Between a 230 °C heater and the plastic shell of a small cooker, a screen is needed to hold back radiant heat; there are two per product, a million a year. From the heater's centre, with y to the rear, the 6.5 mm tube runs at radius 38 and begins to rise through the screen's plane 35° either side of the rear. M3 screws, their bosses ending 1 mm above the tube, stand at radius 26.5 at 30°, 150° and 270° from the x axis. A thermostat and its screws rise through the middle and reach out to radius 18.7, a fuse clip is screwed down at (0, 16), and shell posts 10.4 mm across stand at radius 50 on the diagonals. It carries only its own weight.

The screen carries no load but sits 1 mm from a hot tube, so thin galvanised steel is enough: 0.5 mm sheet, flat, pierced and blanked in one compound die. Without bends it needs no second operation.

The tube covers radii 34.75 to 41.25. The outer edge at radius 44 overlaps it by 2.75 mm and still clears the shell's posts by 0.8 mm. The central hole, radius 20, lets the thermostat through with 1.3 mm to spare.

At the rear the ring is cut away 42° to each side. The tube starts to rise at 35°, so the edge ends about 4.6 mm before it. The corners of the cut are rounded to 2 mm, which is kinder to the die and to nearby wires. The three screw holes are 3.4 mm wide and keep at least 4.8 mm of metal to the nearest edge.

CAD program (FreeCAD, mm):

```python
"""Heat shield."""

from math import cos, radians, sin, tan

import FreeCAD as App
import Part
from FreeCAD import Vector

SHIELD_T = 0.5
SHIELD_R = 44
SHIELD_BORE = 20
SHIELD_GAP = 42
SHIELD_SCREWS = [(26.5 * cos(radians(a)), 26.5 * sin(radians(a))) for a in (30, 150, 270)]
M3_CLEAR = 3.4


def slope(degrees):
    return tan(radians(degrees))


def wedge(angle):
    """The gap at the rear, where the heater's ends rise."""
    outline = Part.makePolygon([
        Vector(0, 0, 0),
        Vector(60 * slope(angle), 60, 0),
        Vector(-60 * slope(angle), 60, 0),
        Vector(0, 0, 0),
    ])
    return Part.Face(outline).extrude(Vector(0, 0, SHIELD_T))


# Turned so that the cylinders' seams fall in the gap
ring = Part.makeCylinder(SHIELD_R, SHIELD_T).cut(Part.makeCylinder(SHIELD_BORE, SHIELD_T))
ring = ring.rotated(Vector(0, 0, 0), Vector(0, 0, 1), 90)

shield = ring.cut(wedge(SHIELD_GAP)).removeSplitter().Solids[0]
corners = [e for e in shield.Edges if abs(e.tangentAt(e.FirstParameter).z) > 0.99]
shield = shield.makeFillet(2, corners)

holes = [Part.makeCylinder(M3_CLEAR / 2, SHIELD_T, Vector(x, y, 0)) for x, y in SHIELD_SCREWS]
result = shield.cut(holes)
Part.show(result)
```
